- Cushions a foosball rod where it reaches the end of its stroke, and has to stay on the rod.
- Rod: chromed steel tube, 16 mm outside.
- On one side it is backed by a flat washer, 30 mm across. The washer's face lies 18.5 mm outside the middle of the last figure.
- On the other side it strikes a plate that stands 5.5 mm off the wall. The poorer of the two plates offers only a flat ring from 20 to 28 mm diameter.
- The last figure's middle must still come within 50 mm of the wall, which leaves 26 mm for the bumper.
- A slam gives 660 N, many times in a game.
- Slid on by hand at assembly; indoors. 80,000 a year.

Every millimetre of length costs a millimetre of stroke, so I stop at 21 mm of the 26 available.

The material is a TPE of Shore A 80, injection moulded, which needs no curing at this volume. The bore is 15.2 mm on a 16 mm tube, and that stretch alone holds the bumper in place. Both bore ends open to 16 mm over 2 mm, so it can start on the tube either way round.

The core is 25 mm across and lands within the plate's flat ring. There 660 N act on the ring between 20 and 25 mm, 177 mm², or 3.7 MPa. Rubber doesn't shrink in volume when squeezed; it needs somewhere to bulge. The outside is therefore three rounded ribs, 32, 32 and 29 mm across, with grooves between them. The smallest faces the wall.

CAD program (OpenSCAD, mm):

```openscad
// Bumper.

$fn = 96;

TUBE_D = 16;
LEAD_IN = 2;
BUMPER_L = 21;
BUMPER_D = 25;
BUMPER_RIBS = [32, 32, 29];
STRETCH = 0.8;

eps = 0.01;

// The tight bore of a soft piece, with a lead-in for the tube.
module push_on_bore(depth) {
    r = (TUBE_D - STRETCH) / 2;
    rotate_extrude()
        polygon([
            [0, -eps], [TUBE_D / 2, -eps], [TUBE_D / 2, 0],
            [r, LEAD_IN], [r, depth + eps], [0, depth + eps]
        ]);
}

rib = BUMPER_L / len(BUMPER_RIBS);

module ribs() {
    for (k = [0 : len(BUMPER_RIBS) - 1])
        translate([(BUMPER_RIBS[k] - rib + 1) / 2, (k + 0.5) * rib])
            circle(r = (rib - 1) / 2);
}

module bumper() {
    difference() {
        rotate_extrude()
            union() {
                square([BUMPER_D / 2, BUMPER_L]);
                ribs();
            }
        push_on_bore(BUMPER_L / 2);
        translate([0, 0, BUMPER_L])
            mirror([0, 0, 1])
                push_on_bore(BUMPER_L / 2);
    }
}

bumper();
```
